The front of a robot's wrist needs a housing that covers the last reducer and holds the seal of the turning tool flange. Numbers: 300 a year.

Distances run forward from the wrist centre. The wrist body ends at 95 mm in a face of 126 mm diameter, cut flat at 47 mm on both sides, with four M4 threads on 108 mm, at 60°, 120°, 240° and 300° from the flats' normal. The reducer, 86 mm across, stands out to 112 mm. The tool flange is 60 mm across where the seal, 60 × 80 × 8 mm, runs from 117 to 125 mm. Its 63 mm rim begins at 137 mm.

The wrist swings ±130° between two cheeks 99 mm apart, and past a wall 123 mm behind its axis. To set the zero, a 6 mm gauge pin is put in parallel to the axis, at 0° and 31.5 mm out: it passes a notch in the flange's rim and enters the nose's front face.

Coolant mist and knocks from parts are the only loads.

The swing shapes this part. A plain cylinder of 126 mm, reaching to 134 mm, would at 130° extend 134 × cos 50° + 63 × sin 50° = 134 mm back and hit the wall. So the outside tapers from 106 mm on, and at 130° the nose then reaches about 120 mm back. Flats at 47 mm leave 2.5 mm to each cheek.

I turn it from 6061: it carries no tool load and should be light. The inside is bored to 86.04 mm, so the nose centres on the reducer and brings the seal true to the flange. The seal's seat is 80 mm, behind a front lip with a 62 mm opening. The front face stops 3 mm short of the flange's rim. The back face has no ring or gasket, so it is set on flange sealant to keep the mist out.

The four screws sit in milled pockets, 16 mm wide, which leave 8 mm under their heads. A notch 3 mm deep takes the gauge pin. A polished surface wipes clean.

The part in FreeCAD (millimetres):

```python
"""Nose."""

import math
import FreeCAD as App
import Part
from FreeCAD import Vector

X, Y, Z, O = Vector(1, 0, 0), Vector(0, 1, 0), Vector(0, 0, 1), Vector(0, 0, 0)
LEAD_IN = 0.5
ZERO_PIN = 6
CLEAR = {3: 3.4, 4: 4.5, 5: 5.5, 6: 6.6, 8: 9, 10: 11, 12: 13.5}
REDUCER_BODY = 86  # compact strain wave, size 25
SEAL_BORE, SEAL_OUTER, SEAL_WIDTH = 60, 80, 8
WRIST_HALF = 47
WRIST_R = 63
WRIST_FRONT = 95
NOSE_FRONT, NOSE_PCD, NOSE_SEAL_AT, NOSE_SEAT, NOSE_POCKET, NOSE_POCKET_AT = 134, 108, 117, 103, 16, 55
TOOL_RIM = 63


def polar(r, angle):
    return r * math.cos(math.radians(angle)), r * math.sin(math.radians(angle))


def spin(profile):
    """Revolves a profile of (radius, height) about the Z axis."""
    points = [Vector(r, 0, z) for r, z in profile]
    return Part.Face(Part.makePolygon(points + points[:1])).revolve(O, Z, 360)


NOSE_ANGLES = (60, 120, 240, 300)


def rising(r, z, c=LEAD_IN):
    """Going up the outside: a chamfered corner where a face ends at the radius r."""
    return [(r - c, z), (r, z + c)]


def entering(r, z, c=LEAD_IN):
    """Going down the inside: the chamfered mouth of a bore."""
    return [(r + c, z), (r, z - c)]


def leaving(r, z, c=LEAD_IN):
    """Going down the inside: the chamfered lower mouth of a bore."""
    return [(r, z + c), (r + c, z)]


NOSE_PROFILE = [*rising(WRIST_R, WRIST_FRONT), (WRIST_R, 106), (57, 119), (46, 130), (37, NOSE_FRONT),
                *entering(SEAL_BORE / 2 + 1, NOSE_FRONT), (SEAL_BORE / 2 + 1, NOSE_SEAL_AT + SEAL_WIDTH),
                (SEAL_OUTER / 2, NOSE_SEAL_AT + SEAL_WIDTH), *leaving(SEAL_OUTER / 2, NOSE_SEAL_AT - 2),
                (REDUCER_BODY / 2 + 0.02, NOSE_SEAL_AT - 2), *leaving(REDUCER_BODY / 2 + 0.02, WRIST_FRONT)]
NOTCH_DEPTH, NOTCH_LENGTH = 3, 24

nose = spin(NOSE_PROFILE)
nose = nose.common(Part.makeBox(2 * WRIST_HALF, 4 * WRIST_R, NOSE_FRONT, Vector(-WRIST_HALF, -2 * WRIST_R, WRIST_FRONT - 10)))

# pockets for the screws
height = NOSE_FRONT - NOSE_SEAT
pocket = Part.makeCylinder(NOSE_POCKET / 2, height, Vector(NOSE_POCKET_AT, 0, NOSE_SEAT)).fuse(
    Part.makeBox(2 * (WRIST_R - NOSE_POCKET_AT), NOSE_POCKET, height, Vector(NOSE_POCKET_AT, -NOSE_POCKET / 2, NOSE_SEAT)))
for angle in NOSE_ANGLES:
    nose = nose.cut(pocket.rotated(O, Z, angle))

# notch across the front rim, open at both ends
nose = nose.cut(Part.makeBox(NOTCH_LENGTH, ZERO_PIN, NOTCH_DEPTH,
                             Vector(TOOL_RIM / 2 - ZERO_PIN, -ZERO_PIN / 2, NOSE_FRONT - NOTCH_DEPTH)))

# screw holes
for angle in NOSE_ANGLES:
    nose = nose.cut(Part.makeCylinder(CLEAR[4] / 2, NOSE_SEAT - WRIST_FRONT, Vector(*polar(NOSE_PCD / 2, angle), WRIST_FRONT)))

result = nose.removeSplitter()
Part.show(result)
```
